A welding head has to be bolted to a robot's wrist, and come off and go back without being aligned again. This part goes between them. All positions are from the flange's axis.

- Robot side: ISO 9409-1-31.5-4-M5, with a 20 mm recess 6 deep, four M5 on a 31.5 circle and one 5 mm pin hole on the same circle.
- The wrist behind the flange is 94 mm high, and begins 11 mm behind the flange's face.
- Head side: a flat face 58 mm wide, from 65 above to 80 below. It has M5 threads at ±17 across and ±58 up, and two 4 mm dowel holes at ±45 up.
- The flange carries 7 kg in all, its centre up to 40 mm ahead of the flange.
- The line needs somewhere to fix a hose bracket.
- Every millimetre of thickness loads the wrist, so keep it thin.

300 a year; welding fume and spatter.

The load is small: 7 kg at 40 mm is 2.7 N m. Thickness is what counts, so this is a flat plate, 48 x 128 x 8, milled from 6061 and anodised.

It is fixed in two steps. First four M5 screws hold it to the flange. Their heads are sunk 5.3, so the head's face can lie flat over them. That leaves only 2.7 under the screw heads, the plate's thinnest place, which is ample for this load.

Then the head is screwed on from behind. Its screws lie 58 above and below the axis, past the wrist's 47, so a driver reaches them.

A 20 mm spigot, 4 high, and a pressed 5 mm pin locate the plate on the robot. Two pressed 4 mm dowels, 90 apart, bring the head back to the same place. Two spare M4 threads take the hose bracket. They lie 46 up, in front of the wrist's edge, where a straight driver can't reach them, so the bracket is screwed on before the plate goes on the robot. Where it passes the wrist, bracket and screw heads together may stand back 10 at most, or they rub on it as the flange turns.

The model, in FreeCAD:

```python
"""Adapter. x looks ahead along the flange's axis, y across, z up; the flange's face is at x = -38, the head's at x = -30."""

import math

import FreeCAD as App
import Part
from FreeCAD import Vector

LEAD = 0.5  # lead-in chamfer
SLIP = 0.04  # play of a pilot, on the diameter
PRESS = 0.02
CLEAR = {3: 3.4, 4: 4.5, 5: 5.5, 6: 6.6}
COUNTERBORE = {3: 6.5, 4: 8, 5: 10, 6: 11}
DOWEL = 4
FLANGE_RECESS = 20
FLANGE_PCD = 31.5
FLANGE_PIN = 5
ADAPTER, ADAPTER_SIZE, ADAPTER_SCREWS, ADAPTER_DOWELS = 8, (48, 128), (34, 116), 90
ADAPTER_SPARES = (28, 46)  # two free threads for the bracket of the line's hoses: apart, height
HEAD_DEEP = 60
HEAD_FACE = -HEAD_DEEP / 2
FLANGE_FACE = HEAD_FACE - ADAPTER


def ring(pcd, count, start=0):
    angles = [math.radians(start + 360 * k / count) for k in range(count)]
    return [(pcd / 2 * math.cos(a), pcd / 2 * math.sin(a)) for a in angles]


def corners(wide, high):
    return [(y * wide / 2, z * high / 2) for y in (-1, 1) for z in (-1, 1)]


def pairs(wide, *heights):
    return [(y * wide / 2, z) for y in (-1, 1) for z in heights]


def rod(d, low, high, y=0, z=0):
    """A cylinder along x, from x = low to x = high."""
    return Part.makeCylinder(d / 2, high - low, Vector(low, y, z), Vector(1, 0, 0))


TOOL_BOLTS = ring(FLANGE_PCD, 4, 45)
TOOL_GRIP = 2.7
TOOL_PIN = (0, FLANGE_PCD / 2)
ADAPTER_BOLTS = corners(*ADAPTER_SCREWS)
HEAD_DOWELS = [(0, side * ADAPTER_DOWELS / 2) for side in (-1, 1)]

wide, high = ADAPTER_SIZE
plate = Part.makeBox(ADAPTER, wide, high, Vector(FLANGE_FACE, -wide / 2, -high / 2))
plate = plate.makeFillet(6, [e for e in plate.Edges if abs(e.BoundBox.XLength - ADAPTER) < 0.01])

pilot = rod(FLANGE_RECESS - SLIP, FLANGE_FACE - 4, FLANGE_FACE)
pilot = pilot.makeChamfer(LEAD, [e for e in pilot.Edges if abs(e.CenterOfMass.x - (FLANGE_FACE - 4)) < 0.01])
plate = plate.fuse(pilot).removeSplitter()

# Clearance holes, with counterbores
holes = []
for y, z in TOOL_BOLTS:
    holes.append(rod(CLEAR[5], FLANGE_FACE, HEAD_FACE, y, z))
    holes.append(rod(COUNTERBORE[5], FLANGE_FACE + TOOL_GRIP, FLANGE_FACE + TOOL_GRIP + ADAPTER, y, z))
holes += [rod(CLEAR[5], FLANGE_FACE, HEAD_FACE, y, z) for y, z in ADAPTER_BOLTS]
holes.append(rod(FLANGE_PIN - PRESS, FLANGE_FACE, HEAD_FACE, *TOOL_PIN))
holes += [rod(DOWEL - PRESS, FLANGE_FACE, HEAD_FACE, y, z) for y, z in HEAD_DOWELS]
holes += [rod(4, FLANGE_FACE, HEAD_FACE, y, z) for y, z in pairs(*ADAPTER_SPARES)]

result = plate.cut(holes).removeSplitter()
Part.show(result)
```
